The owner's name and mark go on the side of a thin-walled brass tube, 34 mm in diameter, which must not itself be cut or engraved. From the tube's front end as datum, fittings cover the first 8.2 mm and everything beyond 94.5 mm. The marking needs a field at least 30 mm wide and 35 mm high, measured round the curve, with a border. The tube lies on tables on two rims of 45 mm diameter, and the marked piece must not touch the table. It is handled, wetted and polished, and stays on for life. 1,200 a year, with artwork that changes from one customer to another.

Artwork that changes calls for a separate plate, engraved flat and bent afterwards. I use 0.8 mm 70/30 brass sheet, which rolls well and matches the tube. A laser engraves and cuts it in one setting.

In the flat it is 39 x 49 mm, with an arched top, 10 mm shoulders and 2 mm lower corners, so that no point catches a cloth. It is rolled to an inner radius of 17.05 mm, which leaves 0.05 mm for soft solder over the whole back. Its outside is then 35.7 mm in diameter, well within the 45 mm rims.

A line 0.45 mm wide and 0.3 mm deep runs 1 mm inside the edge as the border and leaves 0.5 mm of metal below it. The field inside measures 36 x 46 mm at its widest and highest.

The part in FreeCAD (millimetres):

```python
"""Badge. The z axis is the tube's. z = 0 is the badge's lower edge, 33.5 mm from the tube's front end; the arch points away from that end."""

from math import atan2, degrees, sqrt, tan

import FreeCAD as App
import Part
from FreeCAD import Vector

barrel_d = 34
solder_gap = 0.05
badge_w = 39
badge_l = 49
badge_t = 0.8
badge_arch, badge_shoulder, badge_corner = 8.5, 10, 2
border, border_line, border_depth = 1, 0.45, 0.3  # an engraved line sets the raised border off
badge_r = barrel_d / 2 + solder_gap


def badge_blank(inset):
    """The edges of the flat outline, in order, moved inward by the inset."""
    half = badge_w / 2
    arch_r = (half**2 + badge_arch**2) / (2 * badge_arch)
    arch_y = badge_l - arch_r
    corner_x = half - badge_corner
    shoulder_x = half - badge_shoulder
    shoulder_y = arch_y + sqrt((arch_r - badge_shoulder) ** 2 - shoulder_x**2)
    angle = degrees(atan2(shoulder_y - arch_y, shoulder_x))
    side_x = half - inset

    def arc(r, x, y, start, end):
        return Part.makeCircle(r - inset, Vector(x, y, 0), Vector(0, 0, 1), start, end)

    return [
        Part.makeLine(Vector(-corner_x, inset, 0), Vector(corner_x, inset, 0)),
        arc(badge_corner, corner_x, badge_corner, 270, 360),
        Part.makeLine(Vector(side_x, badge_corner, 0), Vector(side_x, shoulder_y, 0)),
        arc(badge_shoulder, shoulder_x, shoulder_y, 0, angle),
        arc(arch_r, 0, arch_y, angle, 180 - angle),
        arc(badge_shoulder, -shoulder_x, shoulder_y, 180 - angle, 180),
        Part.makeLine(Vector(-side_x, shoulder_y, 0), Vector(-side_x, badge_corner, 0)),
        arc(badge_corner, -corner_x, badge_corner, 180, 270),
    ]


def rolled_badge(inset, r):
    """The blank, less a margin, laid round the +y side of a cylinder and thickened outward."""
    neutral_r = badge_r + badge_t / 2
    near_y, far_y = 5, 20  # flat ends of a radial wedge, clear of the badge on both sides
    steps = 32
    near_edges, far_edges, faces = [], [], []
    for side in badge_blank(inset):
        first, last = side.ParameterRange
        flat = [side.valueAt(first + (last - first) * k / steps) for k in range(steps + 1)]
        near = [Vector(near_y * tan(p.x / neutral_r), near_y, p.y) for p in flat]
        far = [Vector(far_y * tan(p.x / neutral_r), far_y, p.y) for p in flat]
        if isinstance(side.Curve, Part.Circle):
            params = [k / steps for k in range(steps + 1)]
            edges = []
            for points in (near, far):
                curve = Part.BSplineCurve()
                curve.interpolate(Points=points, Parameters=params)
                edges.append(curve.toShape())
            faces.append(Part.makeRuledSurface(edges[0], edges[1]))
        else:
            edges = [Part.makeLine(points[0], points[-1]) for points in (near, far)]
            faces.append(Part.Face(Part.makePolygon([near[0], near[-1], far[-1], far[0], near[0]])))
        near_edges.append(edges[0])
        far_edges.append(edges[1])
    faces.append(Part.Face(Part.Wire(near_edges)))
    faces.append(Part.Face(Part.Wire(far_edges)))
    wedge = Part.Solid(Part.Shell(faces))

    base = Vector(0, 0, -1)
    roll = Part.makeCylinder(r + badge_t, badge_l + 2, base).cut(Part.makeCylinder(r, badge_l + 2, base))
    return roll.common(wedge)


floor_r = badge_r + badge_t - border_depth
blank = rolled_badge(0, badge_r)
line = rolled_badge(border, floor_r).cut(rolled_badge(border + border_line, floor_r))

result = blank.cut(line)
Part.show(result)
```
